This upright stands at the forward corner of a litter boat's frame, one each side. Six neighbours meet on it, and a seventh to starboard.

Heights are from the top of the lengthwise rail on which it stands:
- 0: the rail, with an M8 screw coming up on the post's axis.
- 43: a deck beam, 30 mm high, butts on the outboard face; its M8 screw crosses from inboard.
- 94: an M8 hanger bolt crosses for the conveyor, up to 400 N downward.
- 308: an M8 pivot bolt runs fore and aft for a 200 N gas spring.
- 348: underside of a cross beam, with an M8 screw coming down on the axis.

A brace plate lies on the forward face with M6 screws at 68, 118, 218 and 268. It takes the frame's racking. To starboard a stop button adds M6 screws at 139 and 197.

Salt spray. Forty a year, and one pattern should serve both sides.

Six M6 fixings on one face, two of them on one side only, suggest a slot rather than drilled holes. I take 30 × 30 mm 6063 profile with 8 mm slots. Slot nuts go wherever plate or button needs them, and one post serves both sides.

The length is the gap between rail and cross beam, 348 mm. Both ends are tapped M8 in the profile's core, 22 mm deep, for the screws on the axis.

Three 8.5 mm holes cross the bar: athwart at 43 and 94 mm for deck beam and conveyor, and fore and aft at 308 mm for the spring. The lowest lies well above the end thread.

The pivot is only 40 mm below the cross beam, so the spring bends the post little: 200 × 308 × 40 / 348 = 7 N m at most. Sawing, a drill jig and an M8 tap for the ends are all it needs, then anodising against the salt.

The part in FreeCAD (millimetres):

```python
"""Fore post."""

import math
import FreeCAD as App
import Part
from FreeCAD import Vector

CLEAR = {3: 3.4, 4: 4.5, 5: 5.5, 6: 6.6, 8: 8.5}


def sin(a):
    return math.sin(math.radians(a))


def cos(a):
    return math.cos(math.radians(a))


DECK_Z = 320
BAR = 30
SLOT = 8.2
SLOT_LIP = 12.8
SLOT_FLOOR = 6
CORE = 6.8
END_THREAD = 22
RAIL_X, RAIL_Z, PORTAL_Y = 355, DECK_Z - 43, 410
POST_Z, POST_L = RAIL_Z + BAR / 2, 348
BEAM_Z = DECK_Z + BAR / 2
SPRING_FOOT = (RAIL_X, 600)
FOOT_Y, FOOT_SHAFT_Z, SLOPE = 990, DECK_Z - 194, 22
BELT_R = 44
TIE = 20
WEAR_T = 10
TIE_N = BELT_R - WEAR_T - TIE / 2
TIE_S = (FOOT_Y + TIE_N * sin(SLOPE) - PORTAL_Y) / cos(SLOPE)
TIE_Z = FOOT_SHAFT_Z + TIE_S * sin(SLOPE) + TIE_N * cos(SLOPE)
SLOT_SIDE = [(SLOT / 2, BAR / 2), (SLOT / 2, SLOT_LIP), (8.25, SLOT_LIP), (8.25, 10), (4.3, SLOT_FLOOR)]
PROFILE_SIDE = [(BAR / 2, BAR / 2 - 1.5), (BAR / 2 - 1.5, BAR / 2), *SLOT_SIDE, *[(-x, y) for x, y in SLOT_SIDE[::-1]]]
PROFILE = [(round(x * cos(a) - y * sin(a), 2), round(x * sin(a) + y * cos(a), 2)) for a in range(0, 360, 90) for x, y in PROFILE_SIDE]
BARS = {
    "Fore post": (POST_L, (0, 1), [(BEAM_Z - POST_Z, "x"), (TIE_Z - POST_Z, "x"), (SPRING_FOOT[1] - POST_Z, "y")]),
}


def slotted_bar(length, tapped, holes):
    points = [Vector(x, y, 0) for x, y in PROFILE]
    bar = Part.Face(Part.makePolygon(points + points[:1])).extrude(Vector(0, 0, length))
    bar = bar.cut(Part.makeCylinder(CORE / 2, length))
    for end in tapped:
        bar = bar.cut(Part.makeCylinder(4, 2 * END_THREAD, Vector(0, 0, end * length - END_THREAD)))
    for z, axis in holes:
        direction = Vector(0, 1, 0) if axis == "y" else Vector(1, 0, 0)
        bar = bar.cut(Part.makeCylinder(CLEAR[8] / 2, 2 * BAR, Vector(0, 0, z) - direction * BAR, direction))
    return bar.removeSplitter()


result = slotted_bar(*BARS["Fore post"])
Part.show(result)
```
